- Job: the middle of an underwater thruster's dry housing. It holds the motor's stator and passes its heat to the water.
- Datum: the nose end face. The end pieces' flanges, 60 mm across, stand 140 mm apart.
- Stator: 53.97 mm across, 64 mm long, bonded in from the nose end. It stops at 95 mm. Its windings, 50 mm across, reach 8 mm further. A key on them, 3.9 mm wide, reaches 26.7 mm from the axis and 4 mm past the stop, at azimuth 0.
- Each end piece has a spigot 20 mm long: 55.45 mm across for 8 mm, then 54.45 mm. It has two O-rings of 2 mm cord in grooves 51.3 mm across, the nearest 11.5 mm in. Six radial M3 threads lie 5 mm in, from azimuth 30.
- Loads: 0.8 MPa outside, 700 N along the axis, 4.5 N m, 350 W of heat.
- Sea water. 500 a year.

Heat and sea water point to 6061-T6, hard anodised. The part is round inside and out, so it is turned and bored from tube.

The sealing bore is 54.5 mm, which leaves the cord 1.6 mm of room, a 20 % squeeze. A free ring stands 55.3 mm across in its groove, so I open both mouths to 55.5 mm for 8.5 mm. The rings then pass the screw holes uncut, and a 15 degree ramp presses them in.

The stator's seat is 54 mm, a step below the sealing bore, so stack and glue don't touch the sealing surface. It ends at a shoulder of 51 mm bore, which the windings pass. A broached notch 4 mm wide in that shoulder takes the key.

With 60 mm outside, the wall is 3 mm round the stator, 2.75 mm at the sealing bores and 2.25 mm at the mouths. The mouths lie outside the O-rings and have water on both sides, so the thinnest wall under pressure is at the sealing bores: 0.8 x 30/2.75 = 8.7 MPa. Twelve countersunk holes sink the M3 heads flush with the outside.

The part in FreeCAD (millimetres):

```python
"""Motor tube, built about z. z = 0 is its middle, and the nose end face lies at z = -70.

Names that end in _Y are places along this z.
"""

import math
import FreeCAD as App
import Part
from FreeCAD import Vector

POD_D = 60
EDGE = 0.3  # edge break
SEAL_RAMP = math.tan(math.radians(15))  # slope of a lead-in that a seal passes
TUBE_L = 140
MOUTH_D, MOUTH_L = 55.5, 8.5  # wider than the bore, so that the O-rings pass the screw holes
BORE_D, BORE_L = 54.5, 21  # H8, for the O-rings
STATOR_D = 54  # its H8 seat is a step below the sealing bore, which stack and glue pass untouched
SHOULDER_D, SHOULDER_L = 51, 4  # the stator's stop
NOTCH_W = 4
NOTCH_R = 26.9
RING_SCREWS, RING_SCREW_IN, RING_SCREW_TURN = 6, 5, 30  # at each end: count, from the end, first azimuth
RING_SCREW_R = POD_D / 2 - 0.15  # the heads' faces
M3_CLEAR, M3_SINK = 3.4, 6.72  # ISO 10642 heads
STACK_END_Y = 25
TAIL_Y = TUBE_L / 2
NOSE_Y = -TUBE_L / 2


def turns(count, first=0):
    return [first + 360 * k / count for k in range(count)]


def outward(degrees, r, z=0):
    """A place r from the point z on the axis, with its own z pointing away from that point."""
    turn = App.Placement(Vector(0, 0, z), App.Rotation(Vector(0, 0, 1), degrees))
    return turn * App.Placement(Vector(r, 0, 0), App.Rotation(Vector(0, 1, 0), 90))


def section(outside, inside):
    """The half section of a round piece from its outer and inner profile, both listed with z rising."""
    points = [Vector(d / 2, 0, z) for d, z in outside + inside[::-1]]
    return Part.Face(Part.makePolygon(points + points[:1]))


MOUTH_RAMP_L = (MOUTH_D - BORE_D) / 2 / SEAL_RAMP
TUBE_MOUTH = [(MOUTH_D + 2 * EDGE, 0), (MOUTH_D, EDGE), (MOUTH_D, MOUTH_L), (BORE_D, MOUTH_L + MOUTH_RAMP_L)]
TUBE_OUTSIDE = [(POD_D - EDGE, NOSE_Y), (POD_D, NOSE_Y + EDGE / 2), (POD_D, TAIL_Y - EDGE / 2), (POD_D - EDGE, TAIL_Y)]
TUBE_INSIDE = [*[(d, NOSE_Y + z) for d, z in TUBE_MOUTH], (BORE_D, NOSE_Y + BORE_L), (STATOR_D, NOSE_Y + BORE_L + 1), (STATOR_D, STACK_END_Y), (SHOULDER_D, STACK_END_Y),
               (SHOULDER_D, STACK_END_Y + SHOULDER_L), (BORE_D, STACK_END_Y + SHOULDER_L + 1), *[(d, TAIL_Y - z) for d, z in TUBE_MOUTH[::-1]]]
RING_TURNS = turns(RING_SCREWS, RING_SCREW_TURN)
TUBE_SCREW_PLACES = [outward(a, RING_SCREW_R, end * (TUBE_L / 2 - RING_SCREW_IN)) for end in (-1, 1) for a in RING_TURNS]

tube = section(TUBE_OUTSIDE, TUBE_INSIDE).revolve(Vector(0, 0, 0), Vector(0, 0, 1), 360)
tube = tube.cut(Part.makeBox(NOTCH_R, NOTCH_W, TUBE_L, Vector(0, -NOTCH_W / 2, NOSE_Y)))

top, down = Vector(0, 0, EDGE), Vector(0, 0, -1)
sink_r = M3_SINK / 2 + EDGE
screw_hole = Part.makeCylinder(M3_CLEAR / 2, 5, top, down).fuse(
    Part.makeCone(sink_r, M3_CLEAR / 2, sink_r - M3_CLEAR / 2, top, down))
for place in TUBE_SCREW_PLACES:
    tube = tube.cut(screw_hole.transformed(place.toMatrix()))

result = tube
Part.show(result)
```
